This part joins a rover's wheel to its gearmotor and carries the wheel's load. All distances run outward from the gearhead's face.

The motor's 8 mm shaft ends at 25 mm and has a 3 mm key, 16 mm long, standing 1.2 mm proud. Two 20 × 32 × 7 mm ball bearings lie at 9.5 to 16.5 and 25 to 32 mm, and a lip seal for a 24 mm shaft at 33 to 37 mm. The bearings' fixed housing ends at 38 mm. The wheel's web sits at 46 to 52 mm, with a 30.3 mm centre hole and six 4.5 mm holes on a 50 mm circle. A dust cap with a 13.9 mm plug, 12 mm long, closes the outer end.

Peak torque is 10 N m. The worst wheel load is 461 N, at 47 mm. Twelve a year.

Bearings, seal and wheel must all run true to one axis, so the hub is turned, with its journals, seal land and motor bore in one chucking. At 10 N m the key pushes with 2,500 N on 1.2 × 16 mm, which is 130 MPa. 7075-T6 bears that and saves weight over steel. Bare, though, it is far softer than the 45 HRC or so that a lip seal wants, and grit under the lip would score it. So the seal land is turned to 23.95 mm, hard-anodised 0.05 mm thick and polished, with journals, bores and M4 threads masked. Half of the oxide's thickness grows outward, which brings the land to 24 mm.

The 20 mm journal has a circlip groove at its inner end, and the step up to the 24 mm seal land stops the outer bearing. The wheel's load acts 18.5 mm outside that bearing's centre. The moment is 8.5 N m, and even where the journal is bored to 14 mm that gives only 14 MPa.

A 60 mm flange, 6 mm thick, starts 2 mm clear of the housing and has six M4 threads. A 30 mm pilot centres the wheel, so the screws need not. The 14 mm outer bore has a 20° lead-in, so the plug can carry an O-ring.

The model, in build123d:

```python
"""Hub. z runs outward; the gearhead's face lies at z = 6."""

from math import cos, radians, sin, tan
from build123d import *

LEAD_IN = 0.5
FIXED_JOURNAL = 20.01
MOUTH = (1.6, 20)
BEARINGS = {"6004": (20, 42, 12), "6804": (20, 32, 7), "6904": (20, 37, 9), "NA4902": (15, 28, 13), "3002": (15, 32, 13), "30202": (15, 35, 11.75), "6815": (75, 95, 10)}
CLIP_GROOVE_D = 19
CLIP_GROOVE_W = 1.3
SIXTHS = (30, 90, 150, 210, 270, 330)
CARRIER_Z = 12
WHEEL_BEARINGS = (15.5, 31)
SEAL_D = 24  # over the hard anodising; turned to 23.95
HUB_FLANGE_Z = 46
WEB_Z = 52
WEB_T = 6
HUB_CIRCLE = 50
HUB_PILOT = 30
HUB_BORE = 14
HUB_BORE_Z = 34
HUB_TOP = WEB_Z + WEB_T - 0.5
KEYS = {8: (3, 5.4), 12: (4, 7.8)}  # shaft: width of the key, height of the hub's keyway (DIN 6885)
UP, DOWN = (Align.CENTER, Align.CENTER, Align.MIN), (Align.CENTER, Align.CENTER, Align.MAX)


def polar(radius, angle):
    return radius * cos(radians(angle)), radius * sin(radians(angle))


def circle_of(d, angles, z=0, turn=Rot()):
    return [Pos(*polar(d / 2, a), z) * turn for a in angles]


def outline(points, plane=Plane.XY):
    """A closed outline; a third number at a corner is its chamfer."""
    corners = []
    for before, point, after in zip([points[-1], *points], points, [*points[1:], points[0]]):
        here = Vector(*point[:2])
        corners += [here + (Vector(*p[:2]) - here).normalized() * point[2] for p in (before, after)] if len(point) > 2 else [here]
    if sum(a.cross(b).Z for a, b in zip(corners, [*corners[1:], corners[0]])) < 0:
        corners.reverse()
    return plane * Face(Wire.make_polygon(corners))


def section(*points):
    """Half of a round piece, as (radius, z) corners."""
    return outline(points, Plane.XZ)


def hole(d, depth):
    Cylinder(d / 2, depth, align=DOWN, mode=Mode.SUBTRACT)


def keyway(d, start, end):
    width, height = KEYS[d]
    with Locations((height / 2, 0, start)):
        Box(height, width, end - start, align=UP, mode=Mode.SUBTRACT)


def clip_groove(z, d):
    """The corners of a circlip's groove in a 20 mm journal, from z upward."""
    return (d / 2, z), (CLIP_GROOVE_D / 2, z), (CLIP_GROOVE_D / 2, z + CLIP_GROOVE_W), (d / 2, z + CLIP_GROOVE_W)


def mouth(bore, z, way=1):
    """The corners of the lead-in for an O-ring, from the end face inward; way 1: the bore opens upward."""
    length, angle = MOUTH
    return (bore / 2 + length * tan(radians(angle)), z), (bore / 2, z - way * length)


start, shoulder, top = CARRIER_Z + 1, WHEEL_BEARINGS[1] + BEARINGS["6804"][2], HUB_TOP
with BuildPart() as part:
    revolve(section(
        (4, start, 0.3), (FIXED_JOURNAL / 2, start, 0.3), *clip_groove(WHEEL_BEARINGS[0] - CLIP_GROOVE_W, FIXED_JOURNAL), (FIXED_JOURNAL / 2, shoulder), (SEAL_D / 2, shoulder, 0.8),
        (SEAL_D / 2, HUB_FLANGE_Z), (30, HUB_FLANGE_Z, LEAD_IN), (30, WEB_Z, LEAD_IN), (HUB_PILOT / 2, WEB_Z), (HUB_PILOT / 2, top, LEAD_IN),
        *mouth(HUB_BORE, top), (HUB_BORE / 2, HUB_BORE_Z), (4, HUB_BORE_Z)))
    keyway(8, start, HUB_BORE_Z)
    with Locations(circle_of(HUB_CIRCLE, SIXTHS, WEB_Z)):
        hole(4, WEB_Z - HUB_FLANGE_Z)

result = part.part
```
